Cool a switch chip in a sealed outdoor case. It gives off 5 W, and the sink may run 30 K over the still air inside.

The chip is 17 mm square. A soft pad on it puts your underside 2.6 mm over the board. The board hangs upright; take x across and y up from the chip's centre. Two nylon push pins with 3 mm stems go through board holes at (-35.5, -20) and (35.5, 20). Each carries a spring 4.4 mm across, 8 mm long when fitted, that presses on you. The case's front wall is 33 mm over the board, a tall connector block ends at y -52, and the roof is at y 75. We build 20,000 a year.

Still air means that area and fin direction decide. I extrude the sink in aluminium 6063-T6 with fins that run up and down, so warm air can rise between them. It is sawn to 70 mm, drilled twice and anodised black to radiate better.

The section is 80 wide and 26 high, on a 3 mm base. Nine fins stand at 7.4 mm pitch, tapering from 2.4 to 1.6 mm. The gaps are 5 mm at the root, wide enough for slow air and easy for the extrusion die. Fins and base offer about 0.034 m². At an assumed 6 W/m²K that gives 5 / (0.034 x 6) = 25 K, to be confirmed by test.

The fins stop 9 mm short of each side. That leaves flat strips for the 3.2 mm pin holes and the springs.

The model, in FreeCAD:

```python
"""Heat sink."""

import math

import FreeCAD as App
import Part
from FreeCAD import Vector

SINK = (80, 70, 26)
SINK_BASE = 3
FINS = 9
FIN_PITCH = 7.4
FIN_T = 1.6
SINK_FRONT = -25
SINK_PINS = [(-35.5, -20), (35.5, 20)]


def sink_section():
    wide, _, high = SINK
    foot = (FIN_T + 0.8) / 2
    tip = foot - (high - SINK_BASE) / math.tan(math.radians(89))
    points = [(-wide / 2, 0), (-wide / 2, SINK_BASE)]
    for i in range(FINS):
        x = (i - (FINS - 1) / 2) * FIN_PITCH
        points += [
            (x - foot, SINK_BASE),
            (x - tip, high),
            (x + tip, high),
            (x + foot, SINK_BASE),
        ]
    points += [(wide / 2, SINK_BASE), (wide / 2, 0)]
    return points


points = [Vector(x, SINK_FRONT, z) for x, z in sink_section()]
section = Part.Face(Part.makePolygon(points + points[:1]))
sink = section.extrude(Vector(0, SINK[1], 0))
long_edges = [e for e in sink.Edges if abs(e.tangentAt(e.FirstParameter).y) > 0.99]
sink = sink.makeFillet(0.5, long_edges)

for x, y in SINK_PINS:
    sink = sink.cut(Part.makeCylinder(1.6, SINK_BASE, Vector(x, y, 0)))

result = sink
Part.show(result)
```
